Under a mains circuit board of 113 x 155 mm, whose underside is 8.5 mm above an earthed metal floor, this part stops a long solder tail or a loose strand from reaching the metal. Taking one board corner as datum, with x along the 113 mm side, round 5.4 mm posts already stand on the floor at x/y 20/5, 20/150, 97/5, 97/150 and 97/69, and hexagon feet of 5.5 mm across flats come down later at 5.6/33 and 5.6/107. The floor stays flat for 2 mm beyond the board's edge at y 155; the air is dry and below 60 °C, and 600 are needed a year.

The sheet only has to insulate and stay put, so it is 0.5 mm flame-retardant polycarbonate with an adhesive back, cut with a steel-rule die.

It reaches 1 mm past the board all round, 115 x 157 mm, so no board edge lies over bare metal, yet it stops short of the floor's bend. The corners have a 3 mm radius, which suits the die and resists lifting.

The five holes for the posts are 7 mm. That leaves 0.8 mm around the posts, enough to lay the sheet over five of them at once. The hexagon feet measure 6.4 mm over their corners, so 7 mm holes would leave only 0.3 mm around them: a sheet laid 0.8 mm off centre, as the posts allow, would reach 0.5 mm under a foot, which would then stand on plastic instead of the floor. The two holes at 5.6/33 and 5.6/107 are therefore 9 mm, which clears the feet wherever the posts let the sheet lie and still leaves 2.1 mm of sheet to the edge.

The part in build123d (millimetres):

```python
"""Insulating sheet."""

from build123d import *

SIDES = (-1, 1)
PCB_T = 1.6
STANDOFF_H = 10
POWER, POWER_AT = (113, 155), Pos(47, -69, STANDOFF_H) * Rot(0, 0, 90)
POWER_HOLES = [(x, y) for x in (20, 97) for y in (5, 150)] + [(97, 69)]
TRIACS = [(15, 45), (15, 95)]
TRIAC_BACK = 5.9
INSULATOR_T, INSULATOR_RIM, INSULATOR_HOLE, INSULATOR_R = 0.5, 1, 7, 3
FOOT_HOLE = 9  # clears the hexagon feet wherever the posts let the sheet lie
SINK_FEET = [(-3.5, s * 37) for s in SIDES]
TRIAC_SPAN = TRIACS[1][1] - TRIACS[0][1]
SINK_ON_BOARD = Pos(*TRIACS[0]) * Pos(-TRIAC_BACK, TRIAC_SPAN / 2, PCB_T)
SINK_AT = POWER_AT * SINK_ON_BOARD


def point(place, *xyz):
    return tuple((place * Pos(*xyz)).position)


SINK_SCREWS, SINK_HOLES = ([point(at, *p)[:2] for p in SINK_FEET] for at in (SINK_AT, SINK_ON_BOARD))

with BuildPart() as sheet:
    with BuildSketch():
        with Locations((-INSULATOR_RIM, -INSULATOR_RIM)):
            RectangleRounded(*[s + 2 * INSULATOR_RIM for s in POWER], INSULATOR_R, align=Align.MIN)
        with Locations(POWER_HOLES):
            Circle(INSULATOR_HOLE / 2, mode=Mode.SUBTRACT)
        with Locations(SINK_HOLES):
            Circle(FOOT_HOLE / 2, mode=Mode.SUBTRACT)
    extrude(amount=INSULATOR_T)

result = sheet.part
```
